A folding lift has eight hinged leaves. Each leaf is two parallel arms joined by a steel web, and its stiffness keeps the load level. Design the arm.

- Two pivots, root and knee, 150 mm apart.
- Each pivot takes a pressed-in bush, 14 mm outside, with 8 mm of body and a flange 20 mm across and 1 mm thick on the arm's inner face.
- The web is 10 mm thick and meets the inner face from 34 to 120 mm from the root. It lies on one side of the line between pivots, up to 10 mm from it.
- At the knee, the next leaf's arm runs alongside, 11.4 mm away from middle to middle, with a bush flange between.
- The root pivot is 45 mm from a flat plate.
- About 500 N acts along the arm, either way, reversing on every cycle.
- 96 a year; dry, dusty hall.

Flat steel is the natural choice, since the arm is welded to a steel web and needs only an outline and two holes. It is laser cut from S235.

The knee limits the thickness. Arms sit at 11.4 mm pitch with a 1 mm flange between them, so 10 mm plate leaves 0.4 mm of play. It also holds the whole 8 mm of the bush.

The ends are rounded to 22 mm radius at the root and 15 mm at the knee, joined by straight tangents. The root end clears the plate by 23 mm. Along the web the arm is at least 16 mm wide on each side of the pivot line, so there is room for a weld outside the web. The smallest section, at the knee, is (30 - 14) x 10 = 160 mm² and sees 3 MPa.

The 14 mm seats are reamed in line after welding, which would pull them out of true. A 0.5 mm lead-in on the inner face starts the bushes.

The model, in FreeCAD:

```python
"""Link arm."""

import math
import FreeCAD as App
import Part
from FreeCAD import Vector

LEAD_IN = 0.5
LINK = 150
ARM_T, ARM_ROOT_R, ARM_KNEE_R = 10, 22, 15
BUSH = 14


def drilled(shape, spot, d, depth, lead_in=0):
    bottom = spot - Vector(0, 0, depth)
    shape = shape.cut(Part.makeCylinder(d / 2, depth, bottom))
    if lead_in:
        rim = spot - Vector(0, 0, lead_in)
        shape = shape.cut(Part.makeCone(d / 2, d / 2 + lead_in, lead_in, rim))
    return shape


lean = math.asin((ARM_ROOT_R - ARM_KNEE_R) / LINK)
across, up = math.sin(lean), math.cos(lean)
root_top = Vector(ARM_ROOT_R * across, ARM_ROOT_R * up, 0)
root_low = Vector(ARM_ROOT_R * across, -ARM_ROOT_R * up, 0)
knee_top = Vector(LINK + ARM_KNEE_R * across, ARM_KNEE_R * up, 0)
knee_low = Vector(LINK + ARM_KNEE_R * across, -ARM_KNEE_R * up, 0)

root = Part.Arc(root_top, Vector(-ARM_ROOT_R, 0, 0), root_low)
knee = Part.Arc(knee_low, Vector(LINK + ARM_KNEE_R, 0, 0), knee_top)
outline = Part.Wire([
    root.toShape(),
    Part.LineSegment(root_low, knee_low).toShape(),
    knee.toShape(),
    Part.LineSegment(knee_top, root_top).toShape(),
])

arm = Part.Face(outline).extrude(Vector(0, 0, ARM_T))
for spot in [Vector(0, 0, ARM_T), Vector(LINK, 0, ARM_T)]:
    arm = drilled(arm, spot, BUSH, ARM_T, LEAD_IN)

result = arm
Part.show(result)
```
